An infrared receiver stands upright on a toy robot's board and needs a window that it can see through in all directions. Heights are from the board's top. The receiver's holder is 6 x 8 mm and 16 mm high, with a lens 4 mm across centred on its top.

A cover's roof lies over the board, its underside at 5.0 mm and its top at 6.5 mm, with a 13.6 mm round hole concentric with the receiver. Your part should be held by the cover alone, with no screws or glue. Stay below 27 mm, where the robot's beams still protect it.

Signals come from a handset, from low angles to straight above. Children will knock it. Dry indoor use, 50,000 a year.

Rays must reach the lens from every side without being bent, so the top is a half sphere centred on the lens, 16 mm up. Each ray aimed at the centre then meets the wall squarely.

Above the foot the wall is 1.2 mm throughout. The bore is 11 mm at the foot and narrows to 10.4 mm at the lens, which still clears the holder's corners, 10 mm apart across the diagonal. The whole part is 22.4 mm high.

A foot 14.8 mm across and 4.9 mm high stands on the board. It is wider than the 13.6 mm hole, so the roof traps it with 0.1 mm of play, and no fastener is needed.

Clear PC takes knocks that would crack acrylic. It is injection moulded from polished steel, parted at the foot, with 1° of draft. The gate is on the edge of the foot and is trimmed flush. The roof hides its mark there; on the crown it would lie in the way of signals from straight above.

CAD program (FreeCAD, mm):

```python
"""Infrared dome. z = 0 is its foot, which stands on the board under the cover's roof; the dome is centred on the receiver's lens."""

import math
import FreeCAD as App
import Part
from FreeCAD import Vector

PLAY = 0.2  # half of it is left between the foot and the roof
CASE_WALL = 1.5
COVER_H = 9.5
BOARD_T = 1.0
BOARD_LIFT = 2.0
EYE_HOLDER = (6.0, 8.0, 16.0)
DOME_BORE, DOME_WALL, DOME_FOOT_D, DOME_DRAFT = 11.0, 1.2, 14.8, 1.0
DOME_FOOT_H = COVER_H - CASE_WALL - BOARD_LIFT - BOARD_T - PLAY / 2

height, lean = EYE_HOLDER[2], math.tan(math.radians(DOME_DRAFT))


def dome(radius):
    top = radius - lean * height
    cap = Part.makeSphere(top, Vector(0, 0, height), Vector(0, 0, 1), 0, 90, 360)
    return Part.makeCone(radius, top, height).fuse(cap).removeSplitter()


foot = Part.makeCone(DOME_FOOT_D / 2, DOME_FOOT_D / 2 - lean * DOME_FOOT_H, DOME_FOOT_H)
p = foot.fuse(dome(DOME_BORE / 2 + DOME_WALL)).removeSplitter()
p = p.cut(dome(DOME_BORE / 2))

result = p.removeSplitter()
Part.show(result)
```
